This conductor takes 200 A at 600 V from a fuse clip to a cable lug, lying flat on an insulating deck between ribs 25.6 mm apart. Taking the clip's middle as zero and the lug's side as positive, the 30 mm long clip has a 6.4 mm screw hole at 6.5 mm and a 3 mm peg at −10.5 mm; a 4 x 40 mm pin at −2.5 mm must stand 34 mm above the conductor and stop a wrong fuse pushed with up to 150 N; the deck has cored holes for 4.8 mm screws at 27 and 83 mm; the lug's M8 bolt is at 98 mm, and a lip under the lug hangs down with its inner face at 128.5 mm, looking for an edge that will keep the lug from turning. The unit works in dry air up to 40 °C, and 1,000 are built a year.

Everything this terminal joins lies on one line and one level, so it stays a straight piece of 25 x 6 mm ETP copper bar, sawn to 143.3 mm, drilled, tapped and tinned.

The bar has 25 x 6 = 150 mm², so 200 A runs at 1.3 A/mm². Beside the lug's 9 mm bolt hole, (25 − 9) x 6 = 96 mm² is left, at 2.1 A/mm² or less.

The 6 mm thickness also suits the pin: 40 mm long and flush underneath, it stands 34 mm proud. Its hole is 3.97 mm for a press fit, and because the pin's foot rests on the deck, a push on a wrong fuse doesn't drive it through.

The lug end is cut 0.2 mm short of the lug's lip, so the square end stops the lug from turning. The other end finishes level with the clip. An M6 thread takes the clip's screw without a nut, a 3.1 mm hole takes its peg, and a 9 mm hole passes the lug's bolt.

CAD program (CadQuery, mm):

```python
"""Load terminal A. Zero is the clip's middle, on the bar's underside; the lug lies toward -x, so places have the opposite sign to the brief's."""

import cadquery as cq

PLAY = 0.2
CLEAR = 5.5
BAR_W = 25
BAR_T = 6
REJECT_X = 2.5
REJECT_D = 4
TIGHT = 0.03
CLIP_W = 30
CLIP_SCREW = -6.5
PEG_HOLE = 3.1
CLIP_PEG = 10.5
LOAD_FIX = -27
LUG_FIX = -42
STAGGER = (56, 28, 0)  # each load cable runs straight past the next lug into the wiring bay
LIP_X = -30.5

reach = STAGGER[0]
x0 = LUG_FIX - reach + LIP_X + PLAY

bar = (
    cq.Workplane("XY", origin=(x0, 0, 0))
    .box(CLIP_W / 2 - x0, BAR_W, BAR_T, centered=(False, True, False))
    .faces(">Z")
    .workplane(origin=(0, 0, 0))
)
for d, x in ((6, CLIP_SCREW), (REJECT_D - TIGHT, REJECT_X), (PEG_HOLE, CLIP_PEG), (9, LUG_FIX - reach)):
    bar = bar.pushPoints([(x, 0)]).hole(d)

result = bar.pushPoints([(LOAD_FIX, 0), (LOAD_FIX - reach, 0)]).hole(CLEAR)
```
